This piece ties a hydraulic handbrake's frame to the car floor. Measured rearwards from the lever's pivot axis, which is 22 mm above the floor, two M8 floor bolts stand on the centreline at −24 and 77.6 mm. Two side plates, 46 mm apart inside, each have blind mortises 20 x 6 mm and 2.8 mm deep, centred at 9.5 and 65 mm and 6 mm above the floor, and M4 screws at −7, 36 and 81.5 mm at that height, which reach 8 mm past the plate's inner face. A hard pull lifts each plate at the front mortise and presses it down at the rear one with 1,740 N. The lever's foot, 16 mm thick, swings at 11 mm radius round the pivot, and 18 mm collars fill the rest of the gap between the plates. We need 1,500 a year.

The collars come down to 13 mm above the floor, so a 12 mm plate passes under them with 1 mm to spare. The lever's foot dips to 11 mm, so it needs an opening; a 26 mm wide window gives it room and saves weight. I mill the base from 6061-T6 flat bar, then tumble and anodise it.

Two tenons on each edge carry the tipping load, so the screws only have to clamp. They are 19.6 x 5.94 mm and 2.5 mm high, which leaves 0.06 mm of play across the mortise and 0.3 mm at its bottom. Bearing on the 13.7 mm flat side between the round ends is 1,740/(13.7 × 2.5) = 51 MPa.

The window leaves 10 mm rails. The M4 holes at −7 and 36 mm run right through them, and the rear ones are blind, tapped 11.5 mm deep. Ahead of the side plates the base tapers to a 26 mm toe round the front floor bolt, whose hole is 8.5 mm like the rear one.

CAD program (CadQuery, mm):

```python
"""Base."""

from math import radians, tan
import cadquery as cq

INSIDE = 46
BASE_T = 12
EDGE = 0.5
HEEL_X, TOE_X, TOE_W, BASE_END = -16, -35, 26, 87.5
BASE_WINDOW, BASE_WINDOW_W = (-12, 67.5), 26
FLOOR_X, FLOOR_PITCH, FLOOR_D = -24, 101.6, 8.5  # two M8 floor bolts
BASE_SCREWS = (-7, 36, 81.5)
SCREW_D = 4
SCREW_CORE = 3.3
BASE_DEPTHS = (14, 11.5)
MORTISE_L, MORTISE_W, MORTISE_DEPTH, BASE_TENONS = 20, 6, 2.8, (9.5, 65)
TENON_L, TENON_W, TENON_H = MORTISE_L - 0.4, MORTISE_W - 0.06, MORTISE_DEPTH - 0.3


def mirrored(*corners):
    """The corners of one half, followed by those across the x axis."""
    return [*corners, *[(x, -y) for x, y in reversed(corners)]]


def point(d):
    """The length of a 118 degree drill's point."""
    return d / 2 / tan(radians(59))


def drilled(d, depth, tap_depth, tap):
    """A drilled hole down from z = 0, with its thread."""
    return (
        cq.Workplane("XZ")
        .polyline([
            (0, 0),
            (tap / 2, 0),
            (tap / 2, -tap_depth),
            (d / 2, -tap_depth),
            (d / 2, -depth),
            (0, -depth - point(d)),
        ])
        .close()
        .revolve(360, (0, 0, 0), (0, 1, 0))
    )


window = (
    cq.Workplane("XY")
    .box(BASE_WINDOW[1] - BASE_WINDOW[0], BASE_WINDOW_W, BASE_T, centered=(True, True, False))
    .edges("|Z")
    .fillet(4.5)
    .translate((sum(BASE_WINDOW) / 2, 0, 0))
)

base = (
    cq.Workplane("XY")
    .polyline(mirrored((TOE_X, TOE_W / 2), (HEEL_X, INSIDE / 2), (BASE_END, INSIDE / 2)))
    .close()
    .extrude(BASE_T)
)
base = base.edges("|Z").edges("not >X").fillet(5)
base = base.edges("|Z").edges(">X").fillet(1)
base = base.cut(window).faces(">Z").edges().chamfer(EDGE)

floor_holes = (
    cq.Workplane("XY")
    .pushPoints([(FLOOR_X, 0), (FLOOR_X + FLOOR_PITCH, 0)])
    .circle(FLOOR_D / 2)
    .extrude(BASE_T)
)
base = base.cut(floor_holes)

screw_hole = drilled(SCREW_CORE, *BASE_DEPTHS, SCREW_D).val()
for side in (-1, 1):
    plane = cq.Plane(origin=(0, side * INSIDE / 2, BASE_T / 2), xDir=(1, 0, 0), normal=(0, side, 0))
    screws = (
        cq.Workplane(plane)
        .pushPoints([(x, 0) for x in BASE_SCREWS])
        .eachpoint(lambda loc: screw_hole.moved(loc), True)
    )
    tenons = (
        cq.Workplane(plane)
        .pushPoints([(x, 0) for x in BASE_TENONS])
        .slot2D(TENON_L, TENON_W)
        .extrude(TENON_H)
    )
    base = base.cut(screws).union(tenons)

result = base
```
